- This closes a 47.5 mm pipe bore by a quarter turn and is driven from one side. Datum: where the pipe's axis meets the turning axis.
- Rubber seat: bore 47.5, outside 60, with flats 22 from the datum on the turning axis and 13.4 holes through them. It wants 10 to 15% squeeze and must slide on over both ends.
- Bearings: plastic bushes of 14 bore, from 32.6 to 47.6 on both sides. The body ends at 49.5, or 48.5 on the drive side.
- Drive side: a fixed plate with a 14 hole up to 55.5, then a hub with a 12 mm square socket from 56 to 72. An M5 screw reaches 7.4 past the socket's floor and must draw the hub down tight.
- Loads: 11 bar on either face; 20 N m at the socket.
- Open, 15 mm pieces must pass on each side.
- Wetted by food and caustic, Ra 0.8 µm. 5,000 a year.

A through-shaft would leave joints in the food and a thick band across the bore. I forge the disc with both stems in one piece of 316L, then anneal, turn, mill and polish it.

The centre is 7 mm thick, which leaves about 20 mm on each side. At 11 bar each bush carries 975 N; 29 N m across the middle gives about 100 MPa, against 120 allowed. Gentle cones lead from the web into the stems.

The rim is part of a 49 mm ball, so it presses 0.75 mm into the seat's 6.25 mm wall. Both its edges are rounded to R2, so they wipe into the rubber without cutting it. Flat shoulders at 23 mm press the seat's flats by 1 mm at any angle.

The stems are 13.9 mm for 0.1 mm of play, with 30 degree lead-ins for the seat's tight holes. The square is 11.95 mm and starts 0.5 mm below the socket's mouth, so the hub seats on the stem's end. That end is tapped M5, 11 mm deep.

The model, in CadQuery:

```python
"""Disc."""

import math
import cadquery as cq

TOP_FLAT = 48.5  # seat of the notched plate, from the pipe's axis
DISC_D, RIM_T = 49, 4.5  # the rim squeezes the seat's wall by 12%
RIM_ROUND, RIM_LAND = 2, 1.2
RIM_END, RIM_RUN_OUT, RIM_STAND_OFF = 12.5, 2.5, 0.02  # the rounding runs out beside the bosses
DISC_T, FORGE_STOCK = 7, 1.2
SHOULDER, BOSS_D, BOSS_TIP, BOSS_NECK, BOSS_FILLET = 23, 17.5, 1, 19, 3
STEM_D, STEM_PLAY, STEM_FOOT, CENTRE_D, FIT = 14, 0.1, 48, 4, 0.05
STEM_END_D, LEAD_IN = 11.5, 30  # the seat's holes slide over both ends and over the flats' run-outs at this angle
SQUARE, SOCKET_L, SQUARE_L = 12, 16, 16.5  # drive square
SCREW_D = 5
SCREW_PITCH = 0.8
SCREW_DEPTH = 11
CORE_DEPTH = 14
PLATE_T = 5
PAD_H = 2
HUB_PLAY = 0.5  # over the plate
PLATE_Z = TOP_FLAT + PAD_H
HUB_Z = PLATE_Z + PLATE_T + HUB_PLAY
STEM_TOP = HUB_Z + SOCKET_L


def tan(degrees):
    return math.tan(math.radians(degrees))


def corner(point):
    """Selects the sketch's vertex at this point."""
    return cq.selectors.NearestToPointSelector((*point, 0))


def disc_forging(skin=0):
    """A lens with a round rim, and cones that lead into the rough stems; skin is stock for polishing. Stem along Z, faces toward X."""
    rim, edge, boss = DISC_D / 2 + FORGE_STOCK, RIM_T / 2 + skin, BOSS_D / 2 + skin
    middle = DISC_T / 2 + skin
    up = cq.Vector(0, 1, 0)
    lens = (
        cq.Sketch()
        .edge(cq.Edge.makeTangentArc(cq.Vector(middle, 0, 0), up, cq.Vector(edge, rim, 0)))
        .segment((edge, rim), (-edge, rim))
        .edge(cq.Edge.makeTangentArc(cq.Vector(-middle, 0, 0), up, cq.Vector(-edge, rim, 0)))
        .segment((-middle, 0), (middle, 0))
        .assemble()
        .vertices(">Y")
        .fillet(edge - 0.1)
        .reset()
    )
    forging = cq.Workplane("XY").placeSketch(lens).revolve(360, (0, 0, 0), (1, 0, 0))
    for way, end in ((1, STEM_TOP), (-1, STEM_FOOT)):
        neck, tip = (boss, way * BOSS_NECK), (boss, way * (end + FORGE_STOCK))
        root = (0, way * (BOSS_TIP - 2 * skin))
        stem = (
            cq.Sketch()
            .polygon([root, neck, tip, (0, way * (end + 2 * FORGE_STOCK)), root])
            .vertices(corner(neck))
            .fillet(8)
            .reset()
            .vertices(corner(tip))
            .fillet(1.5)
            .reset()
        )
        forging = forging.union(cq.Workplane("XZ").placeSketch(stem).revolve(360, (0, 0, 0), (0, 1, 0)))
        # the seam between lens and boss is the only free-form line on this side
        forging = (
            forging.edges()
            .filter(lambda e: e.geomType() not in ("LINE", "CIRCLE") and way * e.Center().z > 0)
            .fillet(BOSS_FILLET)
        )
    return forging


def rim_outline():
    """The line along which the rim is rounded, with the stem along Y."""
    return (
        cq.Sketch()
        .circle(DISC_D / 2 + RIM_STAND_OFF)
        .rect(2 * RIM_END, 3 * STEM_TOP)
        .clean()
        .vertices(cq.selectors.BoxSelector((-DISC_D / 2, -DISC_D, -1), (DISC_D / 2, DISC_D, 1)))
        .fillet(RIM_RUN_OUT)
        .reset()
    )


stem, flat, end = (STEM_D - STEM_PLAY) / 2, (SQUARE - FIT) / 2, STEM_END_D / 2
lead, foot = (stem - end) / tan(LEAD_IN), STEM_TOP - SQUARE_L

# the rim is part of a ball, with flat shoulders at the stems
shoulder_r = math.sqrt((DISC_D / 2) ** 2 - SHOULDER**2)
turned = (
    cq.Workplane("XZ")
    .moveTo(0, -STEM_FOOT)
    .lineTo(end, -STEM_FOOT)
    .lineTo(stem, lead - STEM_FOOT)
    .lineTo(stem, -SHOULDER)
    .lineTo(shoulder_r, -SHOULDER)
    .threePointArc((DISC_D / 2, 0), (shoulder_r, SHOULDER))
    .lineTo(stem, SHOULDER)
    .lineTo(stem, STEM_TOP - lead)
    .lineTo(end, STEM_TOP)
    .lineTo(0, STEM_TOP)
    .close()
    .revolve(360, (0, 0, 0), (0, 1, 0))
)

# both edges of the rim
rounded = (
    cq.Workplane("YZ")
    .placeSketch(rim_outline())
    .extrude(RIM_LAND / 2 + RIM_ROUND, both=True)
    .faces("|X")
    .edges()
    .fillet(RIM_ROUND)
)
rounded = rounded.faces(">X").wires().toPending().extrude(BOSS_D)
rounded = rounded.faces("<X").wires().toPending().extrude(-BOSS_D)

disc = disc_forging().intersect(turned).intersect(rounded)

# the square's flats, which run out in ramps
cut = (
    cq.Workplane("XZ")
    .polyline([(flat, STEM_TOP), (flat, foot), (flat + 2, foot - 2 / tan(LEAD_IN)), (flat + 2, STEM_TOP)])
    .close()
    .extrude(STEM_D, both=True)
)
for i in range(4):
    disc = disc.cut(cut.rotate((0, 0, 0), (0, 0, 1), 90 * i))

disc = disc.cut(cq.Workplane("XY", origin=(0, 0, STEM_TOP)).circle(SCREW_D / 2).extrude(-SCREW_DEPTH))
disc = disc.cut(cq.Workplane("XY", origin=(0, 0, STEM_TOP)).circle((SCREW_D - SCREW_PITCH) / 2).extrude(-CORE_DEPTH))
disc = disc.cut(
    cq.Workplane(obj=cq.Solid.makeCone(CENTRE_D / 2, 0, CENTRE_D / 2 / tan(30), pnt=cq.Vector(0, 0, -STEM_FOOT)))
)

result = disc
```
